This is the inner side wall of a steel hood that shields a work lamp on a demolition robot from falling rubble. Take the lamp's axis on its shelf as zero, x to the rear and z up. The shelf's edge runs from x = −46 to 42. The hood's roof ends in a 3 mm thick lip whose lower edge is at z = 106, reaching from x = −51 to 148. The lamp's body begins at z = 26 and its front is at x = −31. Behind the shelf, a grease cartridge between x = 44 and 86 stands up to z = 73 in a socket 40 mm deep, and must lift that far to come free. Across the machine, the cartridge reaches 41 mm from the lamp's axis toward this wall, and the lip lies between 45 and 48 mm from that axis. 150 a year are needed.

The wall closes the space between shelf and roof lip, so I match the lip: 3 mm S235, laser-cut flat, butt-welded to the lip at the top and welded to the shelf below. It needs no bends.

The foot runs from −26 to 40, inside the shelf's edge, so there is a ledge for the weld. From there the front edge leans forward to −51 at the top. Over the lamp's whole height it stays ahead of the lamp's front at −31, so rubble sliding down the side misses the glass.

Behind the shelf the wall shrinks to a strip 20 high that stiffens the long roof. Its lower edge is at 86, 13 above the standing cartridge. Lifted free, the cartridge reaches 73 + 40 = 113, so it rises beside the wall, not under the strip: 45 − 41 = 4 mm stay between them. A radius of 22 leads from the upright part into the strip, where a sharp corner would start a crack under vibration.

The model, in build123d:

```python
"""Left lamp wall. Zero is the lamp's axis on its shelf; here x runs to the rear, y up, and z across the machine toward the outer side."""

import math
from functools import cache
from build123d import *

DECK_T = 3
LAMP_Z = 577
LAMP_TOP = 703
LAMP_W = 96
CUT = Mode.SUBTRACT


def along(origin, angle, ahead, left=0, *radius):
    """The point so far ahead of origin at an angle, and so far to the left of that line."""
    c, s = math.cos(math.radians(angle)), math.sin(math.radians(angle))
    return (origin[0] + ahead * c - left * s, origin[1] + ahead * s + left * c, *radius)


def heading(a, b):
    return math.degrees(math.atan2(b[1] - a[1], b[0] - a[0]))


def turn_at(a, b, c):
    return (heading(b, c) - heading(a, b) + 180) % 360 - 180


def contour(*corners):
    """A face inside corners, anticlockwise: (x, y) is sharp, (x, y, r) rounded, and (x, y, 0, r) wraps round a circle."""
    corners = [(*c, 0, 0)[:4] for c in corners]
    lines = []
    for a, b in zip(corners, corners[1:] + corners[:1]):
        out = heading(a, b) - math.degrees(math.acos((a[3] - b[3]) / math.dist(a[:2], b[:2])))
        lines.append((along(a, out, a[3]), along(b, out, b[3]), out + 90))
    bends = []
    for corner, (_, arrive, way_in), (leave, _, way_out) in zip(corners, lines[-1:] + lines, lines):
        turn = (way_out - way_in + 180) % 360 - 180
        if corner[3]:
            bends.append((arrive, along(corner, way_in - 90 + turn % 360 / 2, corner[3]), leave))
        elif corner[2]:
            back, r = corner[2] * abs(math.tan(math.radians(turn / 2))), math.copysign(corner[2], turn)
            crown = along(along(corner, way_in, -back, r), way_in + turn / 2, 0, -r)
            bends.append((along(corner, way_in, -back), crown, along(corner, way_out, back)))
        else:
            bends.append((corner[:2],))
    edges = [Edge.make_three_point_arc(*bend) for bend in bends if len(bend) == 3]
    edges += [Edge.make_line(a[-1], b[0]) for a, b in zip(bends, bends[1:] + bends[:1])]
    face = Face(Wire(edges))
    return face if face.normal_at().Z > 0 else -face


def beside(points, distance):
    """A line of points moved to its left."""
    turns = [0, *map(turn_at, points, points[1:], points[2:]), 0]
    ways = [heading(*points[:2]), *map(heading, points, points[1:])]
    return [along(p, way + turn / 2, 0, distance / math.cos(math.radians(turn / 2))) for p, way, turn in zip(points, ways, turns)]


def strip(t, r, *points):
    """The section of a sheet t thick, bent along a middle line with inside radius r (or a point's third number)."""
    turns = [0, *map(turn_at, points, points[1:], points[2:]), 0]
    right, left = ([(*q, ((*p, r)[2] + t * (turn * side < 0)) * bool(turn)) for p, q, turn in zip(points, beside(points, side * t / 2), turns)] for side in (-1, 1))
    return contour(*right, *reversed(left))


def web(x0, x1, back, width, t, r):
    """The back of a channel with its two bends: along x, its outer face at y = back, open toward -y."""
    half, end = (width - t) / 2, back - t - r - 0.5
    section = strip(t, r, (end, -half), (back - t / 2, -half), (back - t / 2, half), (end, half))
    return Solid.extrude(Plane.YZ.offset(x0) * section, (x1 - x0, 0, 0))


def walls(width, t, plane=Plane.XY):
    """The planes on which the two sides of a channel are sketched."""
    return plane.offset(width / 2 - t), plane.offset(-width / 2)


def loose_wall(plane, t, x0, x1, eave):
    """A deep channel is bent with only a lip on one side. This is the room of the wall that is butt-welded to the lip."""
    lip = eave - 3 * t
    return Solid.extrude(plane * contour((-600, -600), (600, -600), (600, eave + 1), (x1, eave + 1), (x1, lip), (x0, lip), (x0, eave + 1), (-600, eave + 1)), plane.z_dir * t)


@cache
def make_lamp_guard(left, wall=False):
    """A roof and two sides, the outer one a grille. The left roof reaches back over the grease cartridge."""
    top, t, r = LAMP_TOP - LAMP_Z, DECK_T, 8
    eave, front, rear = top - t - r, -52 if left else -38, 148 if left else 46
    tail = [(52, 86, 22), (rear, 86, 6)] if left else []
    with BuildPart() as guard:
        with BuildSketch(*walls(LAMP_W, t)):
            add(contour((-26, 0), (40, 0), *tail, (rear, eave - 3), (rear, eave), (front, eave), (front, eave - 3)))
        extrude(amount=t)
        add(web(front, rear, top, LAMP_W, t, r))
        with BuildSketch(walls(LAMP_W, t)[not left]):
            with Locations((6, 56)), GridLocations(15.5, 17.5, 4, 6):
                Rectangle(12.5, 14.5)
        extrude(amount=t, mode=CUT)
        add(loose_wall(walls(LAMP_W, t)[left], t, front - 1, rear + 1, eave), mode=Mode.INTERSECT if wall else CUT)
    return guard.part


result = make_lamp_guard(True, wall=True)
```
